- One of three equal blades of a left-handed thruster propeller. Thirty a year, with no casting tools.
- Together the blades must give at least 10 N at standstill and 1,000 rpm, in fresh or sea water.
- The drive has 1.35 N m for all three.
- Hub: stainless steel, 20 mm across and 27 mm long. The blade is welded to it at mid-length, and its root must stay on the hub.
- Room: no part may pass 60 mm from the propeller's axis.

Thrust grows with the fourth power of the diameter, so 98 mm is ample within the room given. With 117 mm pitch and an assumed thrust coefficient of 0.5, three blades give 0.5 × 1,000 × 16.7² × 0.098⁴ = 13 N. That is an estimate, to be tested.

For thirty blades a year a sheet blade suits: a laser-cut blank of 1.5 mm 316, twisted between two forms and trimmed. It has nearly constant pitch and no camber, and flattens from about 58° at the root to 21° at the tip. The outline spans 74° of the hub and 56° at the tip, with 1.5 mm corner radii.

The root climbs about 26 mm along the hub's 27. Its 25 mm chord sees about 13 MPa: some 5 N acting 24 mm out, over 25 × 1.5² / 6 mm³. The root edge follows the hub's cylinder, ready for a weld on each side.

The part in CadQuery (millimetres):

```python
"""Propeller blade."""

from math import cos, hypot, pi, radians, sin
import cadquery as cq

HUB_D = 20
HUB_L = 27
PROP_D = 98
PROP_PITCH = 117
BLADE_T = 1.5
BLADE_ROOT, BLADE_TIP, BLADE_CORNER = 37, 28, 1.5  # half the angles that root and tip span


def polar(r, angle):
    return r * cos(radians(angle)), r * sin(radians(angle))


def blade_face(side):
    """The lower (-1) or upper (1) face of a twisted sheet of nearly constant pitch (a little less toward the hub), left-handed, with its middle line on X."""
    rise, root, tip = PROP_PITCH / (2 * pi), HUB_D / 2 - 4, PROP_D / 2 + 8

    def point(x, y):
        reach = hypot(x, 6)
        normal = cq.Vector(-rise * x * y / reach**3, rise / reach, 1).normalized()
        return cq.Vector(x, y, -rise * y / reach) + normal * (side * BLADE_T / 2)

    stations = [root + (tip - root) * k / 16 for k in range(17)]
    return cq.Face.makeSplineApprox(
        [[point(x, (6 + 0.52 * x) * j / 3) for j in range(-3, 4)] for x in stations],
        tol=0.005,
    )


def blade_outline():
    root, tip = polar(HUB_D / 2, BLADE_ROOT), polar(PROP_D / 2, BLADE_TIP)
    return (
        cq.Workplane("XY")
        .moveTo(tip[0], -tip[1])
        .threePointArc((PROP_D / 2, 0), tip)
        .lineTo(*root)
        .threePointArc((HUB_D / 2, 0), (root[0], -root[1]))
        .close()
        .extrude(HUB_L, both=True)
        .edges("|Z")
        .edges(">X")
        .fillet(BLADE_CORNER)
    )


blade = cq.Workplane(obj=blade_face(-1).thicken(BLADE_T)).intersect(blade_outline())

result = blade
```
